Each slot of a small motor's stator needs insulation between its sheared steel walls and the coils, which see peaks of about 310 V and run at about 120 °C. The steel is 48 mm long, and a plastic end plate adds 2.5 mm at each end. The slot is 4.6 mm wide inside its mouth and widens to 8.8 mm over 8.2 mm of straight side. Its floor is an arc of 24.6 mm radius about the shaft. The mouth is 2.4 mm wide, and a winding needle 1.2 mm wide works through it after the insulation is in place. Every tenth of a millimetre of thickness costs room for copper. The yearly need is 240,000.

Polyester slot paper 0.2 mm thick takes little copper room and can be cut flat on a steel-rule die, then creased hot. It is a film between polyester mats.

The liner is 53 mm long, so it ends level with both end plates and keeps 2.5 mm of surface between wire and steel at each end. It follows the slot's sides and its curved floor, because a flat floor would waste winding room.

Two lips, 1.3 mm wide, fold in behind the tooth tips. They reach just past the steel's edges and leave a mouth about 2 mm wide. The wire therefore cannot scrape on steel on its way in, and the needle still has 0.4 mm each side. The creases are rounded to 0.4 mm outside.

The model, in build123d:

```python
"""Slot liner."""

from math import cos, radians, sin, tan
from build123d import *

TEETH = 12
SHEET_T = 0.5
SHEETS = 96
STACK_L = SHEETS * SHEET_T
STATOR_D = 56
TOOTH_W = 4
TOOTH_TIP = 16.3
YOKE, FLOOR_ARC = 3.4, 16  # the back iron is even all round: each slot's floor is an arc about the shaft, with a short flat at each end
FLOOR_R = STATOR_D / 2 - YOKE
CREEPAGE = 2.5  # liners and insulator plates stand so far beyond the stack
LINER_T, LINER_LIP = 0.2, 1.3  # the lips cover the tooth tips and leave the mouth 2 wide for the needle


def polar(radius, angle):
    return radius * cos(radians(angle)), radius * sin(radians(angle))


HALF_PITCH = 180 / TEETH
FLOOR_LEAN = HALF_PITCH - FLOOR_ARC / 2  # of the floor's flats, from square to their teeth
TOOTH_ROOT = FLOOR_R / cos(radians(FLOOR_LEAN)) - TOOTH_W / 2 * tan(radians(FLOOR_LEAN))


def slot_corners(mouth):
    """Corners of the slot that lies about +x, starting at 'mouth' along its lower tooth's lip. The middle one is rounded to the floor's arc."""
    on_tooth = [mouth, (TOOTH_TIP, TOOTH_W / 2), (TOOTH_ROOT, TOOTH_W / 2), polar(FLOOR_R / cos(radians(FLOOR_ARC / 2)), HALF_PITCH)]
    lower = [Vector(p).rotate(Axis.Z, -HALF_PITCH) for p in on_tooth]
    return [(p.X, p.Y) for p in lower] + [(p.X, -p.Y) for p in lower[-2::-1]]


LINER_L = STACK_L + 2 * CREEPAGE
LINER_CORNERS = slot_corners((TOOTH_TIP, TOOTH_W / 2 + LINER_LIP))
LINER_RADII = [2 * LINER_T] * 2 + [FLOOR_R] + [2 * LINER_T] * 2  # outside

with BuildPart() as liner:
    with BuildSketch():
        with BuildLine():
            FilletPolyline(*LINER_CORNERS, radius=LINER_RADII)
            offset(amount=LINER_T, side=Side.LEFT)
        make_face()
    extrude(amount=LINER_L)

result = liner.part
```
